Design the face of a desktop robot head: eyes, nose and brow that people can read, smaller than life, at most 140 mm wide and 160 mm high. It hangs far out from the neck, so every gram counts.

Datum is the face's front centre line, 5.5 mm above the eyes' centres. Three carriers behind it end on one common surface, which bends back from the centre on a 596 mm radius: 4.1 mm behind the datum at the centre and 10.3 mm at 23.5 mm out. They have M3 threads square to that surface, whose axes meet it at (±22.4, 36), (±12.5, -22) and (±20.9, -76), sideways and up.

The eyes are centred at (±21.5, -5.5), 25 mm behind the datum. Each has a 16 mm ring with a camera lens in it, 10.5 mm ahead of the eye's centre, and swings 20 degrees sideways and 15 up and down. The mouth unit, under 0.2 kg, hangs on the lowest two screws. Two a year.

A curved shell with a nose, needed twice a year, is a job for printing. PLA is stiff enough at room temperature. The shell is 4 mm thick, with two walls and 15 % infill to keep weight off the neck. Two 0.45 mm walls from each face leave 2.2 mm for the infill; four would leave 0.4 mm, and a nearly solid shell.

It measures 122 x 138 mm. The front runs parallel to the carriers' surface, so all three bear flat, and it falls back 18 mm from a centre crease to the sides.

Each eye opening is an ellipse of 31 x 18 mm. Swinging 20 degrees moves the ring 3.6 mm sideways, so it sweeps about 23 mm and stays in view. At full tilt the lid line covers part of the ring, but the lens moves only 2.7 mm and stays clear.

The nose is a half teardrop, 25 mm wide, that stands 8.5 mm out. Six 3.4 mm holes take the screws. There are also rows of 3 and 2.2 mm holes and a notch in the lower edge. Rims are rounded by 1 to 1.2 mm. It prints upright, with supports and a brim.

The part in build123d (millimetres):

```python
"""Mask."""

from math import cos, radians, sin, sqrt
from build123d import *

M3_CLEAR = 3.4
FACE_X = 138
FACE_R, FACE_SWEEP, MASK_T, MASK_EDGE_R = 600, 13.5, 4, 1
MASK_OUTLINE = [(0, 52), (15, 51), (29, 47.5), (42, 42.5), (52, 33), (58, 20), (61, 5), (59, -12), (54, -30), (46, -52), (37, -70), (27, -86.5)]
NOTCH_Y, NOTCH_SIDE_Z, NOTCH_TOP_Z = 22.5, -82, -77.5
EYE_Y, EYE_Z, OPENING_W, OPENING_H = 21.5, -5.5, 31, 18
NOSE_X, NOSE_TOP, NOSE_BOTTOM = 4, -20, -65.5
NOSE_PROFILE = [(3.3, NOSE_TOP), (7.5, -33), (11, -44), (12.5, -53), (11.3, -59), (7.5, -63.5), (0, NOSE_BOTTOM)]
BROW_SCREW, NOSE_SCREW, LIP_SCREW = (23.5, 36), (13.5, -22), (22, -76)
WIDE_HOLES = [(39.5, 36), (7.5, 25), (7.5, 14), (39.5, 14), (13.5, -31), (13.5, -40), (13.5, -67), (22, -67), (13.5, -76)]
FINE_HOLES = [(7.5, 36), (23.5, 25), (39.5, 25), (23.5, 14), (5, -22), (22, -22), (22, -31), (22, -40)]
WIDE_D, FINE_D = 3, 2.2
EYE_X = 25


def holes(places, d, depth, mouth=0, point=False):
    """Holes that go in against the z of each place, with a 90 degree mouth of that diameter and a drill's point."""
    top = [(mouth / 2, 0), (d / 2, (d - mouth) / 2)] if mouth else [(d / 2, 0)]
    with BuildPart(mode=Mode.PRIVATE) as drill:
        turned([(0, 0), *top, (d / 2, -depth), (0, -depth - 0.3 * d * point)])
    with Locations(*places):
        add(drill.part, mode=Mode.SUBTRACT)


def both(y):
    return (-y, y)


def outline(points, plane=Plane.XY):
    with BuildSketch(plane) as sketch:
        with BuildLine():
            Polyline(*points, close=True)
        make_face()
    return sketch.sketch


def turned(profile):
    """Revolves a half section of (radius, z) about z."""
    revolve(outline(profile, Plane.XZ), Axis.Z)


def face_x(y, depth=0):
    """How far the mask's front, or a face that deep behind it, lies behind the crease."""
    return FACE_R * cos(radians(FACE_SWEEP)) - sqrt((FACE_R - depth) ** 2 - (abs(y) + FACE_R * sin(radians(FACE_SWEEP))) ** 2)


def behind_face(depth):
    """In plan, all that lies more than depth behind the mask's front."""
    with BuildSketch() as sketch:
        with BuildLine():
            for side in both(1):
                ThreePointArc(*[(face_x(y, depth), side * y) for y in (0, 35, 70)])
            Polyline((face_x(70, depth), -70), (FACE_X, -70), (FACE_X, 70), (face_x(70, depth), 70))
        make_face()
    return sketch.sketch


def on_face(spots, depth=0):
    """Places square to the mask, left and right, for each (y, z)."""
    places = []
    for y, z in spots:
        for side in both(1):
            normal = Vector(face_x(y) - FACE_R * cos(radians(FACE_SWEEP)), side * (y + FACE_R * sin(radians(FACE_SWEEP))), 0) / FACE_R
            places.append(Plane(Vector(face_x(y), side * y, z) - normal * depth, x_dir=(0, 0, 1), z_dir=normal).location)
    return places


chin_y, chin_z = MASK_OUTLINE[-1]
with BuildPart() as mask:
    with BuildSketch(Plane.YZ.offset(-MASK_T)):
        with BuildLine():
            Spline(*[(-y, z) for y, z in reversed(MASK_OUTLINE[1:])], *MASK_OUTLINE)
            for side in both(1):
                Polyline((side * chin_y, chin_z), (side * NOTCH_Y, chin_z), (side * NOTCH_Y, NOTCH_SIDE_Z))
            ThreePointArc((-NOTCH_Y, NOTCH_SIDE_Z), (0, NOTCH_TOP_Z), (NOTCH_Y, NOTCH_SIDE_Z))
        make_face()
        with Locations(*[(y, EYE_Z) for y in both(EYE_Y)]):
            Ellipse(OPENING_W / 2, OPENING_H / 2, mode=Mode.SUBTRACT)
    extrude(amount=2 * EYE_X)
    extrude(behind_face(0), 100, both=True, mode=Mode.INTERSECT)
    fronts = [f for f in mask.faces().filter_by(GeomType.CYLINDER) if f.inner_wires()]
    fillet([e for f in fronts for e in f.inner_wires()[0].edges()], 1.2)
    fronts = [f for f in mask.faces().filter_by(GeomType.CYLINDER) if f.inner_wires()]
    fillet([f.outer_wire().edges().sort_by(SortBy.LENGTH)[-1] for f in fronts], MASK_EDGE_R)
    with BuildSketch(Plane.XZ.shift_origin((NOSE_X, 0, 0))):
        with BuildLine():
            Spline(*NOSE_PROFILE, tangents=((0.3, -1), (-1, 0)))
            Polyline((0, NOSE_BOTTOM), (0, NOSE_TOP), NOSE_PROFILE[0])
        make_face()
    revolve(axis=Axis((NOSE_X, 0, 0), (0, 0, 1)))
    extrude(behind_face(MASK_T), 100, both=True, mode=Mode.SUBTRACT)
    holes(on_face([BROW_SCREW, NOSE_SCREW, LIP_SCREW], -1), M3_CLEAR, MASK_T + 2)
    holes(on_face(WIDE_HOLES, -1), WIDE_D, MASK_T + 2)
    holes(on_face(FINE_HOLES, -1), FINE_D, MASK_T + 2)

result = mask.part
```
